- The face of a classroom robot: a cat whose eyes are the two cans of an ultrasonic sensor.
- Datum: midway between the eyes, on this part's back; z forward, y up, mm.
- Sensor: cans 16 across at x ±13, running from z −1 to 11. The sensor's board is behind them, its front at z −1. A crystal 10 × 3.8 with round ends, centred at y 7.2, stands up to z 2.6.
- A stop edge, 21 wide, lies at z −0.3 and y −22 to −20.4; the face must cover it, so that it keeps the head from tipping.
- The head turns 90° each way about an upright axis at z −8.4. The servo's top, beside its gear covers, is at y −30.2; the covers rise to y −26.2 and reach 5.8 from the axis ahead and to each side. Other parts begin 34 from the axis.
- Bumps at 0.7 m/s when the head is turned; pupils' hands.
- 3,000 a year. It should read as a cat from across a room.

A flat outline is enough to make a cat, so no mould is needed: the face is laser-cut from 3 mm blue acrylic.

It is 55 wide and about 55 high. The chin reaches y −29.4, which covers the stop edge and passes 0.8 above the servo's top, clear of its gear covers. The cheeks sweep a radius of just under 30, inside the 34 available.

A laser can't hold a push fit on the cans, so the eye holes are 16.4. A foam pad, 1 mm thick, fills the gap to the sensor's board and holds the face. The crystal stands 2.6 into the plate, so it gets its own slot with 0.4 play all round. The web from there to each eye is 1.7, the thinnest place.

Nose, mouth and two whiskers a cheek are cut right through, so they need no print. The whisker slots end inside the edge, behind a rim 2.5 wide. Slots that ran out through the edge would leave strips 2.6 wide, which a hard knock could break. So could a pupil's finger: such a strip is 8 long, and at 70 MPa it snaps under 2.6 × 3² / 6 × 70 / 8 = 34 N at its tip and leaves a sharp stump. The rim leaves whiskers about 5 and 8 long, and no strip with a free end.

The part in build123d (millimetres):

```python
"""Cat face. Origin: between the eyes, on the back; z points forward."""

from build123d import *

ACRYLIC_T = 3
CAN_D = 16
CAN_PITCH = 26
CRYSTAL_W = 10
CRYSTAL_H = 3.8
CRYSTAL_UP = 7.2
EYES = [(-CAN_PITCH / 2, 0), (CAN_PITCH / 2, 0)]
EYE_PLAY = 0.4  # a laser can't hold a push fit on the cans, so a pad of tape keeps the face on
EAR_TIP, EAR_ROOT, EAR_ROOT_R, EAR_TIP_R = (15.2, 26), (7.7, 13.2), 4, 0.3
TEMPLE, CHEEK, JOWL, JAW, CHIN = (24.9, 9), (27.5, -8), (25.1, -15.8), (20.2, -22), (0, -29.4)
WHISKERS, WHISKER_W, WHISKER_ANGLE = [(17.7, -13.5, 5.5), (16.3, -19.3, 2.3)], 2.4, 20  # root's x and y, and reach: a rim of 2.5 stays outside, so no strip has a free end
NOSE_W, NOSE_H, NOSE_AT, PHILTRUM_W = 6, 3.4, -12.6, 2.3
MOUTH, MOUTH_W = [(0.3, -18.8), (3.6, -19.9), (8.1, -18.2)], 1.9
CRYSTAL_PLAY = 0.4

left = lambda point: (-point[0], point[1])
with BuildPart() as face:
    with BuildSketch() as outline:
        with BuildLine():
            Polyline(left(EAR_TIP), left(EAR_ROOT), EAR_ROOT, EAR_TIP)
            for points in ((EAR_TIP, TEMPLE, CHEEK), (CHEEK, JOWL, JAW)):
                ThreePointArc(*points)
                ThreePointArc(*map(left, points))
            ThreePointArc(JAW, CHIN, left(JAW))
        make_face()
        fillet(outline.vertices().group_by(Axis.Y)[-2], EAR_ROOT_R)
        fillet(outline.vertices().group_by(Axis.Y)[-1], EAR_TIP_R)
        with Locations(*EYES):
            Circle((CAN_D + EYE_PLAY) / 2, mode=Mode.SUBTRACT)
        with Locations((0, CRYSTAL_UP)):
            SlotOverall(CRYSTAL_W + 2 * CRYSTAL_PLAY, CRYSTAL_H + 2 * CRYSTAL_PLAY, mode=Mode.SUBTRACT)
        with Locations((0, NOSE_AT)):
            SlotOverall(NOSE_W, NOSE_H, mode=Mode.SUBTRACT)
            Rectangle(PHILTRUM_W, NOSE_AT - MOUTH[0][1], align=(Align.CENTER, Align.MAX), mode=Mode.SUBTRACT)
        for side in (-1, 1):
            SlotArc(Edge.make_three_point_arc(*[(side * x, y) for x, y in MOUTH]), MOUTH_W, mode=Mode.SUBTRACT)
            for x, y, reach in WHISKERS:
                with Locations(Location((side * x, y), 90 - side * (90 - WHISKER_ANGLE))), Locations((reach / 2, 0)):
                    SlotCenterToCenter(reach, WHISKER_W, mode=Mode.SUBTRACT)
    extrude(amount=ACRYLIC_T)

result = face.part
```
